When a 2.9 kg robot falls forward, a guard on each side of the chest must reach the floor first. This is the right one. Datum: the lower fixing hole, x forward, y left, z up from the pelvis plate.

- Below: an M2.5 screw through the plate at the datum. At x = 19.5 to 21 mm an upright ear of the plate has a 6.2 mm hole, centred 3 mm up.
- Above: an M2.5 screw in the chest's top face, at x = 34, y = 19.5, z = 119.5. The head's servo passes 6 mm above that face. A 0.5 mm washer and a 1.4 mm screw head must fit under it too.
- The breast's front is at x = 43.
- Load: 150 N from the front, many times a season, taken softly.
- It may touch neither breast nor head.
- Five a year.

The 6.2 mm ear suggests a round rod of 6 mm, and a long bow of rod is a soft spring. I take extruded PA6, which bears large strain without cracking, and bend it hot on a jig. The bends have radii of 30 to 60 mm.

The bow reaches about 47 mm ahead of the breast. I estimate some 9 mm of give at 150 N, to be tested. A harder fall can leave a set.

At the foot the rod goes through the ear before it reaches its screw. The ear takes the bending, so the section weakened by the 2.7 mm hole is spared.

At the top a round end would stand 6 + 0.5 + 1.4 = 7.9 mm high, more than the 6 mm under the servo. The last 16 mm are therefore pressed flat to 2.4 mm, which brings the stack to 4.3 mm. Pressing widens the end to 11.8 mm, so the section keeps its area and has material beside the hole.

The part in CadQuery (millimetres):

```python
"""Right hoop. The origin lies in the lower hole on the rod's axis, 3 mm above the pelvis plate."""

import math

import cadquery as cq

X, Z = cq.Vector(1, 0, 0), cq.Vector(0, 0, 1)
THIN = 1.5
LEAD_IN = 0.3
CLEAR25 = 2.7
FLANGE = 15
HORN = 20.5
YOKE_HIGH = 30.5
YAW_Z = YOKE_HIGH + HORN
PELVIS_Z = YAW_Z - FLANGE
CHEST_TOP = 154
HOOP_D, HOOP_RADII, HOOP_TAIL = 6, (30, 55, 60, 33), 6
HOOP_FLAT, HOOP_FLAT_T, HOOP_FLAT_WIDE, HOOP_BLEND = 16, 0.4 * HOOP_D, 1.96 * HOOP_D, 1.2 * HOOP_D  # the top end is pressed flat, and stays under the tilt servo's sweep
HOOP_FOOT, HOOP_HEAD = cq.Vector(-9, 58.5, PELVIS_Z + HOOP_D / 2), cq.Vector(25, 39, CHEST_TOP + THIN + HOOP_FLAT_T - HOOP_D / 2)
HOOP_PATH = [HOOP_FOOT - X * HOOP_TAIL, HOOP_FOOT + X * 28, cq.Vector(60, 45, 51), cq.Vector(81, 37, 104), HOOP_HEAD + X * 43, HOOP_HEAD - X * HOOP_TAIL]


def hoop_path():
    return [point - HOOP_FOOT for point in HOOP_PATH]


def hoop_holes():
    return [cq.Vector(0, 0, 0), hoop_path()[-1] + X * HOOP_TAIL]


def hoop_line():
    """The centre line, from the foot to where the rod begins to flatten."""
    *bow, end = hoop_path()
    points = [*bow, end + X * (HOOP_FLAT + HOOP_BLEND)]
    edges, start = [], points[0]
    for radius, before, corner, after in zip(HOOP_RADII, points, points[1:], points[2:]):
        back, ahead = (before - corner).normalized(), (after - corner).normalized()
        half = back.getAngle(ahead) / 2
        reach = radius / math.tan(half)
        middle = corner + (back + ahead).normalized() * (radius / math.sin(half) - radius)
        edges.append(cq.Edge.makeLine(start, corner + back * reach))
        edges.append(cq.Edge.makeThreePointArc(corner + back * reach, middle, corner + ahead * reach))
        start = corner + ahead * reach
    edges.append(cq.Edge.makeLine(start, points[-1]))
    return cq.Wire.assembleEdges(edges)


def make_left_hoop():
    """Extruded nylon rod, formed hot on a jig; a tough spring that flattens against the floor in a forward fall."""
    rise = (HOOP_D - HOOP_FLAT_T) / 2
    flat = hoop_path()[-1] + Z * rise
    pressed = cq.Sketch().rect(HOOP_FLAT_WIDE, HOOP_FLAT_T).vertices().fillet(LEAD_IN).reset()
    round_end = cq.Sketch().rect(HOOP_D + 0.1, HOOP_D + 0.1).vertices().fillet(HOOP_D / 2).reset()

    blend = (
        cq.Workplane("YZ", origin=flat + X * HOOP_FLAT)
        .placeSketch(pressed, round_end.moved(cq.Location(cq.Vector(0, -rise, HOOP_BLEND))))
        .loft()
    )
    tongue = cq.Workplane("YZ", origin=flat).placeSketch(pressed).extrude(HOOP_FLAT)
    rod = (
        cq.Workplane("YZ", origin=hoop_path()[0])
        .circle(HOOP_D / 2)
        .sweep(hoop_line(), transition="transformed")
    )
    holes = cq.Workplane("XY").pushPoints(hoop_holes()).cylinder(2 * HOOP_D, CLEAR25 / 2)
    return blend.union(tongue).union(rod).cut(holes)


result = make_left_hoop().mirror("XZ")
```
